- Cross member at each end of a robot's welded top frame; 40 a year.
- Datum: the robot's centre line, at the beam's underside and outer face.
- Side rails: 40 × 60 mm tube, 60 mm upright, meeting the beam at both corners. A 40 × 40 mm post stands on each corner. The frame is 1,375 mm wide outside.
- Two inner rails of the same size butt against the inner face at ±470. Bumper arms are welded underneath at ±660.
- End cover and access plate: M5 screws in the outer face at ±105, ±240, ±440 and ±625, 25 mm up.
- Belly sheet: M5 screws from below at ±130 and ±380, 20 mm in.
- Load: a leg pushed sideways by 580 N at the ground, 1,352 mm below, bends the beam upright.
- Outdoors, with low mass wanted high in the robot.

The side rails set the section: the same 40 × 60 mm tube, upright, gives flush faces for covers and seals. With a 3 mm wall in 6061 it weighs about 1.5 kg a metre.

The leg's moment is 580 × 1.352 = 784 N m. If this beam takes it all, the stress is 95 MPa where a 7 mm hole weakens the underside. That is below the strength of 6061-T6, but welding softens the metal nearby, so the wall should not be thinner.

The tube is sawn at 45° at both ends and measures 1,375 mm along the outer face. The mitres close the tube ends and give a long weld at each corner.

Eight holes in the outer face and four below take M5 rivet nuts, since a 3 mm wall holds too little thread for screws that are often undone. They are drilled in a jig after welding, so distortion does not move them.

The model, in FreeCAD:

```python
"""End beam, drawn upside down about the middle of the tube: x runs along it, the outer face lies at y = 20 and the underside at z = 30."""

import FreeCAD as App
import Part
from FreeCAD import Vector

SKIN = 1.5  # covers; every sheet is bent at a radius of its thickness
BELLY_Z = 1152
BODY_Y = 690
END_SCREW_Z, END_SCREW_Y = 1177, (240, 440, 625)
END_PLATE_SCREW_Y = (105, 48)
NUT_HEAD = 1
NUT_HOLE = 7
TUBE, BEAM_H, TUBE_WALL, TUBE_R = 40, 60, 3, 2
FRAME_Y = BODY_Y - SKIN - NUT_HEAD
OUTER_RAIL_Y = FRAME_Y - TUBE / 2
BEAM_Z = BELLY_Z + BEAM_H / 2
PAN_END_Y = (130, 380)
BOTH = (-1, 1)


def bar(length, w, h):
    """A box along x, centred on the origin."""
    return Part.makeBox(length, w, h, Vector(-length / 2, -w / 2, -h / 2))


# Tube
length = 2 * (OUTER_RAIL_Y + TUBE)
tube = bar(length, TUBE, BEAM_H)
tube = tube.makeFillet(TUBE_R, [e for e in tube.Edges if e.BoundBox.XLength > length / 2])
tube = tube.cut(bar(length, TUBE - 2 * TUBE_WALL, BEAM_H - 2 * TUBE_WALL))

# Mitres at 45 degrees, the outer face being the longer
long_x, short_x = OUTER_RAIL_Y + TUBE / 2, OUTER_RAIL_Y - TUBE / 2
outline = Part.makePolygon([
    Vector(-short_x, -TUBE / 2, -BEAM_H / 2),
    Vector(short_x, -TUBE / 2, -BEAM_H / 2),
    Vector(long_x, TUBE / 2, -BEAM_H / 2),
    Vector(-long_x, TUBE / 2, -BEAM_H / 2),
    Vector(-short_x, -TUBE / 2, -BEAM_H / 2),
])
member = tube.common(Part.Face(outline).extrude(Vector(0, 0, BEAM_H)))

# Nut holes, each through one wall into the hollow
END_NUTS = [Vector(way * y, TUBE / 2, BEAM_Z - END_SCREW_Z) for way in BOTH for y in END_SCREW_Y + END_PLATE_SCREW_Y[:1]]
PAN_END_NUTS = [Vector(way * y, 0, BEAM_H / 2) for way in BOTH for y in PAN_END_Y]
holes = [Part.makeCylinder(NUT_HOLE / 2, 2 * TUBE_WALL, place, Vector(0, -1, 0)) for place in END_NUTS]
holes += [Part.makeCylinder(NUT_HOLE / 2, 2 * TUBE_WALL, place, Vector(0, 0, -1)) for place in PAN_END_NUTS]

result = member.cut(holes)
Part.show(result)
```
